An insulated three-phase busbar needs a conductor for each outer phase: one piece that links four breaker terminals from a channel beside their plane. The same piece, turned end for end, serves the other side.

Datum: x = 0 in the terminals' plane, y = 0 midway along the four terminals, z = 0 on the channel floor.
- Terminals: y = ±26.7 and ±80.1; M6 screws; forks up to 12 mm wide, 1.5 mm thick, flat for the top 9 mm, tips at z = 30.
- Other phases' forks, 11.8 mm wide, stand 17.8 mm away.
- Channel: 1.6 mm wide at x = -5.8, floor corner radius 0.5 mm, snap barbs with undersides at z = 11.2.
- Barb notches: 11.6 mm long, centred 1.7 mm toward +y from each terminal, up to z = 13.4.
- Insulation between channel and terminal plane reaches z = 13.7.
- The channel's open end is at y = -87.2; keep the spine 3 mm inside.
- 80 A end to end, 2 W at most at 80 °C; 50 N push per fork.
- Minimum inside bend radius: 0.8 thicknesses.
- 400,000 a year.

Two watts at 80 A allows 0.31 milliohm. A spine of 1.5 × 10.8 mm in copper ETP has 16 mm² and brings the whole path to about 0.22 milliohm cold. It also fits under the barbs with 0.4 mm to spare.

The comb is stamped from strip, and two die stations bend all four necks. Each neck rises straight through its notch, then steps 5.8 mm across above the insulation. Inside radii are 1.2 mm, the tightest allowed, and 10.6 mm of flat fork remains. A 50 N push puts about 70 MPa in the step.

The necks also shift 1.7 mm sideways as they cross, so the spine ends 3.2 mm inside the open end.

Forks are 11.8 mm wide, which leaves 6 mm to the next phase, with a flared 6.4 mm slot for the screw. Coined tips ease entry into the terminals. The coined foot leads past the barbs and clears the channel's corner radius.

CAD program (FreeCAD, mm):

```python
"""Cranked comb. L1 in the rear channel and, turned end for end, L3 in the front one."""

import math
import FreeCAD as App
import Part
from FreeCAD import Vector

LENGTH = 210
POLES = 3
FORKS = 4  # on each comb
MODULE = 17.8
STRIP = 1.5
FORK_W = 11.8
SLOT_W, SLOT_DEPTH = 6.4, 7.2
FLARE = 0.3  # of the slot's mouth, a side
TAPER_H, TAPER_W, TAPER_R = 2.2, 1.1, 6  # the prongs narrow toward their tips
TIP_R = 0.8
COIN, COIN_H = 0.15 * STRIP, 1.7  # lead-in on each face of a tip
COMB_H = 30
SPINE_H = 10.8  # gives 16 mm2 of copper
NECK_W, NECK_H = 11.2, 20  # from there the neck widens to the standard fork
END_GAP = 3.2  # from the channel's open end to the spine and the foot of its first neck
CORNER_R = STRIP / 2  # at the necks' roots and the spine's ends
FOOT_COIN, FOOT_COIN_H = 0.4, 0.5  # leads the spine past the barbs and clears the channel's corner
CRANK_Z, CRANK_ANGLE = 16.8, 65  # middle and slope of the step in all four necks
BEND_R = 1.2
SKEW_ZS = 14, 18  # between these, all four necks run askew and carry their spine away from the open end
CHANNEL_PITCH = 5.8
FORK_PITCH = POLES * MODULE
SPINE_L = (FORKS - 1) * FORK_PITCH + NECK_W
CRANK_RISE = CHANNEL_PITCH / math.tan(math.radians(CRANK_ANGLE))
SKEW = MODULE + (SPINE_L - LENGTH) / 2 + END_GAP
REACH = CHANNEL_PITCH + STRIP  # of the outline's extrusion, each way


def rounded_line(corners):
    """The edges of a polyline through (point, radius) corners; radius 0 leaves a corner sharp."""
    edges = []
    start = corners[0][0]
    for (before, _), (corner, radius), (after, _) in zip(corners, corners[1:], corners[2:]):
        if radius == 0:
            edges.append(Part.LineSegment(start, corner).toShape())
            start = corner
            continue
        back = (before - corner).normalize()
        ahead = (after - corner).normalize()
        half = back.getAngle(ahead) / 2
        arc_start = corner + back * (radius / math.tan(half))
        arc_middle = corner + (back + ahead).normalize() * (radius / math.sin(half) - radius)
        arc_end = corner + ahead * (radius / math.tan(half))
        edges.append(Part.LineSegment(start, arc_start).toShape())
        edges.append(Part.Arc(arc_start, arc_middle, arc_end).toShape())
        start = arc_end
    edges.append(Part.LineSegment(start, corners[-1][0]).toShape())
    return edges


def bent_wall(spine_x):
    """A section of even thickness, with lead-ins that run on past the comb's foot and tips."""
    half = STRIP / 2
    bend = BEND_R + half  # of the middle line
    corners = []
    for side in (-1, 1):
        shift = -side * half * math.tan(math.radians(CRANK_ANGLE / 2))
        rows = [(spine_x + side * (half - 1.5 * FOOT_COIN), -0.5 * FOOT_COIN_H, 0),
                (spine_x + side * half, FOOT_COIN_H, 0),
                (spine_x + side * half, CRANK_Z - CRANK_RISE / 2 + shift, bend - side * half),
                (side * half, CRANK_Z + CRANK_RISE / 2 + shift, bend + side * half),
                (side * half, COMB_H - COIN_H, 0),
                (side * (half - 1.5 * COIN), COMB_H + 0.5 * COIN_H, 0)]
        corners += [(Vector(x, -LENGTH / 2, z), radius) for x, z, radius in rows[::-side]]
    return Part.Face(Part.Wire(rounded_line(corners + corners[:1])))


def fork_outline(skew):
    """One neck with its two prongs; the neck's foot is moved sideways by skew."""
    slot_z = COMB_H - SLOT_DEPTH + SLOT_W / 2  # centre of the slot's round end
    rows = [(SPINE_H, skew, NECK_W, 0), (SKEW_ZS[0], skew, NECK_W, 0), (SKEW_ZS[1], 0, NECK_W, 0),
            (NECK_H, 0, NECK_W, 0), (COMB_H - SLOT_DEPTH, 0, FORK_W, 0),
            (COMB_H - TAPER_H, 0, FORK_W, TAPER_R), (COMB_H, 0, FORK_W - 2 * TAPER_W, TIP_R),
            (COMB_H, 0, SLOT_W + 2 * FLARE, TIP_R), (COMB_H - TAPER_H, 0, SLOT_W, TAPER_R),
            (slot_z, 0, SLOT_W, 0)]
    corners = [(Vector(-REACH, middle + side * width / 2, z), radius)
               for side in (1, -1) for z, middle, width, radius in rows[::-side]]
    slot_end = Part.Arc(corners[-1][0], Vector(-REACH, 0, COMB_H - SLOT_DEPTH), corners[0][0])
    return Part.Face(Part.Wire(rounded_line(corners) + [slot_end.toShape()]))


def comb(section, skew=0):
    """A spine with four forks, cut from strip of the given section; the forks stand on x = 0."""
    # The strip, with lead-ins coined on both faces of the tips and of the spine's foot
    strip = section.extrude(Vector(0, LENGTH, 0))

    fork = fork_outline(skew).extrude(Vector(2 * REACH, 0, 0))
    forks = [fork.translated(Vector(0, (i - (FORKS - 1) / 2) * FORK_PITCH, 0)) for i in range(FORKS)]
    spine = Part.makeBox(2 * REACH, SPINE_L, SPINE_H, Vector(-REACH, skew - SPINE_L / 2, 0))
    outline = spine.multiFuse(forks).removeSplitter()
    # Edges along x have their middle at x = 0
    corners = [e for e in outline.Edges
               if abs(e.CenterOfMass.x) < 0.001 and e.CenterOfMass.z < SPINE_H + CORNER_R]
    outline = outline.makeFillet(CORNER_R, corners)
    return strip.common(outline)


result = comb(bent_wall(-CHANNEL_PITCH), SKEW)
Part.show(result)
```
